Please design the driven wheel for a 14 kg outdoor robot. Datum: the middle of the tread, z outboard.

The tyre is glued on. Its beads have a 70 mm bore, and their outer faces are 61 mm apart; a foam ring fills it, and air must get in and out. A hexagon drives the wheel: 12 mm across flats, outer face at z 3.5, 5 mm thick. A 4 mm axle thread comes through it and ends at z 14.5; a 12 mm washer, 1 mm thick, and an M4 locknut, 5 mm high, go on from outside.

The hub carrier and the end of the suspension arm work inside the rim, inboard of z −2, so keep that room as wide as you can.

A wheel bears 51 N at full bump and passes at most 1.4 N m. It meets grit and kerbs. Forty a year, two per robot.

At forty a year a mould won't pay, so the wheel is sintered in PA12, which also gives a little when it meets a kerb.

- **Rim:** 70 mm outside, with a wall of only 1.6 mm to leave the suspension its room. Lips of 73 mm stand 61 mm apart and hold the beads sideways. A 2.5 mm hole lets the tyre breathe.
- **Dish:** the spokes rise from the hub to meet the rim at about z 25, so nothing of them stands in the inboard room.
- **Spokes:** six, 6 mm wide. They start at 13 mm radius, where 1.4 N m is 108 N, or 18 N a spoke.
- **Hub:** 18 mm across, with a hexagonal socket of 12.2 mm that slips over the drive. Nearly 2 mm of wall stands outside its corners.
- **Web:** 3.5 mm thick, between hexagon and washer, so the nut squeezes it flat. Nut and washer end at z 13, and the thread shows beyond.

The part in CadQuery (millimetres):

```python
"""Rear wheel."""

import math
import cadquery as cq

TRACK = 258
GAP = 0.2  # the socket's play on the hexagon, across flats
LEAD_IN = 0.4
HEX_AF = 12
HEX_X = (127.5, 132.5)
REAR_WEB_X = 136
RIM_D, RIM_WALL, RIM_W, LIP_D, LIP_T = 70, 1.6, 64, 73, 1.5
WHEEL_HUB_D, DISH_T, DISH_RIM_Z, SPOKES, SPOKE_W = 18, 3.5, 25, 6, 6


def turned(profile):
    """Revolves a profile of (radius, z) about z."""
    return cq.Workplane("XZ").polyline(profile).close().revolve(360, (0, 0, 0), (0, 1, 0))


def hexagon(across_flats):
    """The corners of a hexagon, the first on +x."""
    radius = across_flats / math.sqrt(3)
    return [(radius * math.cos(math.radians(a)), radius * math.sin(math.radians(a))) for a in range(0, 360, 60)]


def rim_and_spokes(hub_span):
    rim, inside, edge = RIM_D / 2, RIM_D / 2 - RIM_WALL, RIM_W / 2
    hub = WHEEL_HUB_D / 2
    low, high = hub_span
    dish = turned([
        (hub - 1, high),
        (hub, high),
        (inside + 0.5, DISH_RIM_Z),
        (inside + 0.5, DISH_RIM_Z - DISH_T - 1),
        (hub, high - DISH_T - 1),
        (hub - 1, high - DISH_T - 1),
    ])
    windows = (
        cq.Sketch()
        .circle(inside - 2.5)
        .circle(hub + 4, mode="s")
        .parray(rim / 2, 0, 360, SPOKES)
        .rect(rim, SPOKE_W, mode="s")
        .reset()
        .vertices()
        .fillet(2)
    )
    dish = dish.cut(cq.Workplane("XY", origin=(0, 0, -edge)).placeSketch(windows).extrude(RIM_W))
    lip = [(inside + 0.6, edge), (LIP_D / 2 - 0.5, edge), (LIP_D / 2, edge - 0.5), (LIP_D / 2, edge - LIP_T), (rim, edge - LIP_T)]
    tyre_seat = turned([(inside, edge - 0.6), *lip, *[(r, -z) for r, z in reversed(lip)], (inside, 0.6 - edge)])
    barrel = cq.Workplane("XY", origin=(0, 0, low)).circle(hub).extrude(high - low)
    breather = cq.Workplane("YZ", origin=(inside - 1, 0, 0)).circle(2.5 / 2).extrude(RIM_WALL + 2)  # breather for the tyre
    return dish.union(tyre_seat).union(barrel).cut(breather)


socket, web = (HEX_X[0] + 0.5 - TRACK / 2, HEX_X[1] - TRACK / 2), REAR_WEB_X - TRACK / 2

hex_socket = (
    cq.Workplane("XY", origin=(0, 0, socket[0]))
    .polyline(hexagon(HEX_AF + GAP))
    .close()
    .extrude(socket[1] - socket[0])
)

# A bore with a lead-in at the socket's end.
bore_r = 4.2 / 2
seat = turned([
    (0, socket[1]),
    (bore_r + LEAD_IN, socket[1]),
    (bore_r, socket[1] + LEAD_IN),
    (bore_r, web),
    (0, web),
])

wheel = rim_and_spokes((socket[0], web)).cut(hex_socket).cut(seat)

result = wheel
```
